The head of a glass lifter tilts on a 25 mm pin whose ends can shift 3 mm forward or back in slots, so that the head can be squared to the boom. At each end, design the piece that ties the pin to an M12 adjusting stud. The pin stands 25 mm out from the slotted plate and ends in a washer that holds the piece on. The stud's axis crosses the pin's, 12.5 mm from the plate, and runs to the rear. Its tip is 14 mm behind the pin's axis, and the first lock nut begins 39 mm behind it. With a full pane tilted right back, the pin pushes each piece rearward with 29 kN. It lives outdoors. Quantity: 400 a year.

The piece is an eye with a threaded tail, laser-cut from 25 mm S355 plate, so that it fills the pin's free length and the washer holds it without play. The pin's hole is reamed to 25 mm; 29 kN on 25 × 25 mm, less the 12 mm mouth of the tapped hole on the loaded side, is a bearing pressure of 57 MPa, which S355 carries easily.

The load pushes the eye onto the stud, so the thread matters more than the ring. The tail ends 32 mm behind the pin. With the stud's tip at 14 mm, 18 mm of thread is engaged, one and a half diameters. The tapped hole opens into the pin's hole, and the stud stops 1.5 mm short of the pin.

With the eye set 3 mm back, its tail still clears the nut by about 4 mm. Around the pin the outline has a 19 mm radius, which leaves 6.5 mm of steel. It narrows to 24 mm at the tail. The finished eye is zinc-plated against the weather.

CAD program (CadQuery, mm):

```python
"""Adjuster eye."""

import cadquery as cq

NOSE_PIN_D = 25
ADJUSTER_T = 25

eye = (
    cq.Workplane("XY")
    .moveTo(-32, -12)
    .lineTo(-10, -19)
    .lineTo(0, -19)
    .threePointArc((19, 0), (0, 19))
    .lineTo(-10, 19)
    .lineTo(-32, 12)
    .close()
    .extrude(ADJUSTER_T)
)
eye = eye.edges("|Z").edges("<X").fillet(2)
eye = (
    eye.edges("|Z")
    .edges(cq.selectors.BoxSelector((-11, -20, -1), (-9, 20, ADJUSTER_T + 1)))
    .fillet(10)
)
eye = eye.faces(">Z").workplane(origin=(0, 0, 0)).hole(NOSE_PIN_D)
eye = eye.cut(cq.Workplane("YZ", origin=(0, 0, ADJUSTER_T / 2)).circle(12 / 2).extrude(-40))

result = eye
```
